Twenty-three strings of a table zither are tuned by pins screwed into this block, at the head of a hollow box. Origin at the head/bass corner on the soundboard's top; x to the tail, y to the treble, in mm.
- Space: 4 to 29 below the origin, between two glued panels. Outer edges: x = 0 up to y = 97, then a diagonal at 32.5° to x as far as x = 223, then the box's hollow treble edge, down to y = 236.4 at x = 232.
- Tuning pins: 5 mm fine thread, 21 mm below the origin plane along their axes, tops leaning 12° to the head. Seven at x = 12.5 and 22 in turn, y = 30.9 to 79.5; sixteen 19 inside the diagonal, y = 88.6 to 210.1.
- Each pin: 178 N toward the tail, 0.5 N·m.
- Rails, butting toward the tail: bass, y = 0 to 20, from x = 28; treble, y above 210, from x = 232. Inner corners 6 mm radius.
- Two 4 x 8 mm eyelets, at (9,92) and (100,150).
- 6 mm dowels at (14,12) and (220,224).
- 3,000 a year.

Only the wood's grip keeps the strings in tune, so the block is cross-laminated beech: no row of pins lies along a single grain and can start a split.

Pilots of 4.4 mm give the 5 mm thread 0.3 mm of bite on each side. They run 23 mm deep along the lean, 2 mm past the pin's tip, and still leave about 5 mm of wood below. Some 17 mm of each pin sits in the block. Its grip must be tested against the 0.5 N·m.

One bent piece follows the head and the diagonal, 40 mm wide on both legs, so the diagonal row runs near the middle. The inside bend has a 12 mm radius.

The rails bear on shoulders in 12 mm rebates, which take the rails' share of the string pull in compression instead of through glue alone. The eyelets press into 3.8 mm holes. Plan, rebates and dowel holes are routed; the pin holes are drilled after the box is glued, through soundboard and block together.

The model, in FreeCAD:

```python
"""Pin block. Laminated, so that no row of pins lies along one grain."""

import FreeCAD as App
import Part
from FreeCAD import Vector
from math import cos, radians, tan

LENGTH, WIDTH = 448, 248
HEAD_W, TAIL_W = 97, 230
DIAGONAL, TAIL_SLANT = 32.5, 4
HORN_X, BULGE_X = 223, 345
WAIST = (280, 238)  # where the treble edge turns hollow
CORNER_R = 3
FRAME_T = 25
BOARD_T = 4
PIN_BLOCK_W, TAIL_BLOCK_W, RAIL_W = 40, 40, 20
REBATE, REBATE_R, TREBLE_RAIL_X = 12, 6, 232  # the rails bear on rebates in the blocks
DOWEL_HOLE = 6.1
DOWELS = {"Pin block": [(14, 12), (220, 224)], "Tail block": [(414, 40), (404, 190)],
          "Bass rail": [(75, 10), (375, 10)], "Treble rail": [(290, 224), (370, 224)]}
EYELET_L = 8
EYELET_XS, EYELET_INSET = (9, 100), 9
EYELET_HOLE = 3.8
NOTES = "G C F G A B C D E F G A Bb B C D E F G A Bb B C".split()
STRING_PITCH = 8.1
LEAN = 12  # the tuning pins lean away from the pull
PIN_PILOT = 4.4
PIN_HOLE_L = 23
PIN_ROWS, HEAD_PINS, HEAD_LEAD, PIN_INSET, PIN_LEAD = (12.5, 22), 7, 5, 19, 6
MID = TAIL_W / 2
RISE = tan(radians(DIAGONAL))
TAIL_X = LENGTH - TAIL_W * tan(radians(TAIL_SLANT))
STRING_YS = [MID + (i - (len(NOTES) - 1) / 2) * STRING_PITCH for i in range(len(NOTES))]
BASS_RAIL = (PIN_BLOCK_W - REBATE, LENGTH - TAIL_BLOCK_W + REBATE, RAIL_W, -1)
TREBLE_RAIL = (TREBLE_RAIL_X, TAIL_X - TAIL_BLOCK_W + REBATE, TAIL_W - RAIL_W, WIDTH + 1)


def across(y, y0, inset):
    """x at y on the line that runs inset inside the diagonal through (0, y0)."""
    return (y - y0 + inset / cos(radians(DIAGONAL))) / RISE


def leaning(x, y):
    """Place of a pin that leans away from the pull."""
    return App.Placement(Vector(x, y, 0), App.Rotation(Vector(0, 1, 0), -LEAN))


PINS = [leaning(PIN_ROWS[i % 2], y + HEAD_LEAD) for i, y in enumerate(STRING_YS[:HEAD_PINS])]
PINS += [leaning(across(y + PIN_LEAD, HEAD_W, PIN_INSET), y + PIN_LEAD) for y in STRING_YS[HEAD_PINS:]]
EYELETS = [App.Placement(Vector(x, HEAD_W + x * RISE - EYELET_INSET / cos(radians(DIAGONAL)), 0), App.Rotation())
           for x in EYELET_XS]


def drill(d, depth):
    """A drilled hole with its 118 degree point, from 2 above the soundboard's top; depth counts from that top."""
    point = d / 2 / tan(radians(59))
    shank = Part.makeCylinder(d / 2, depth + 2, Vector(0, 0, -depth))
    return shank.fuse(Part.makeCone(0, d / 2, point, Vector(0, 0, -depth - point)))


def uprights(shape):
    """The edges that run through the depth of the frame."""
    return [e for e in shape.Edges if e.BoundBox.ZLength > FRAME_T / 2]


def outline():
    """The sound box in plan, as deep as the frame."""
    horn = Vector(HORN_X, HEAD_W + HORN_X * RISE, -BOARD_T)
    tail = Vector(TAIL_X, TAIL_W, -BOARD_T)
    waist = Vector(*WAIST, -BOARD_T)
    bulge = Part.Arc(tail, Vector(BULGE_X, WIDTH, -BOARD_T), waist).toShape()

    # the hollow runs on tangent to the bulge, its centre on the other side of the edge
    outward = (waist - bulge.Curve.Center).normalize()
    chord = horn - waist
    radius = chord.Length ** 2 / (2 * chord.dot(outward))
    centre = waist + outward * radius
    middle = centre + ((waist + horn) * 0.5 - centre).normalize() * radius
    hollow = Part.Arc(waist, middle, horn).toShape()

    straight = Part.makePolygon([
        horn,
        Vector(0, HEAD_W, -BOARD_T),
        Vector(0, 0, -BOARD_T),
        Vector(LENGTH, 0, -BOARD_T),
        tail,
    ])
    wire = Part.Wire(straight.Edges + [bulge, hollow])
    body = Part.Face(wire).extrude(Vector(0, 0, -FRAME_T))
    return body.makeFillet(CORNER_R, [e for e in uprights(body) if e.CenterOfMass.x < HORN_X + 1])


def rail(x0, x1, y0, y1):
    """Room for a rail; its corners at y0 are rounded to sit in the rebates."""
    room = Part.makeBox(x1 - x0, abs(y1 - y0), FRAME_T, Vector(x0, min(y0, y1), -BOARD_T - FRAME_T))
    return room.makeFillet(REBATE_R, [e for e in uprights(room) if abs(e.CenterOfMass.y - y0) < 0.01])


end = TREBLE_RAIL_X + REBATE
inner = HEAD_W - PIN_BLOCK_W / cos(radians(DIAGONAL))
points = [(0, 0), (PIN_BLOCK_W, 0), (PIN_BLOCK_W, inner + PIN_BLOCK_W * RISE), (end, inner + end * RISE),
          (end, WIDTH), (0, WIDTH)]
profile = Part.makePolygon([Vector(x, y, -BOARD_T) for x, y in points + points[:1]])
block = Part.Face(profile).extrude(Vector(0, 0, -FRAME_T))
corner = Vector(PIN_BLOCK_W, inner + PIN_BLOCK_W * RISE, -BOARD_T - FRAME_T / 2)
nearest = min(uprights(block), key=lambda e: (e.CenterOfMass - corner).Length)
block = block.makeFillet(2 * REBATE_R, [nearest])
block = block.common(outline()).cut(rail(*BASS_RAIL)).cut(rail(*TREBLE_RAIL))

for x, y in DOWELS["Pin block"]:
    block = block.cut(Part.makeCylinder(DOWEL_HOLE / 2, FRAME_T + 2, Vector(x, y, -BOARD_T - FRAME_T - 1)))
for places, d, depth in ((PINS, PIN_PILOT, PIN_HOLE_L), (EYELETS, EYELET_HOLE, EYELET_L + 1)):
    for place in places:
        hole = drill(d, depth)
        hole.Placement = place
        block = block.cut(hole)

result = block.removeSplitter()
Part.show(result)
```
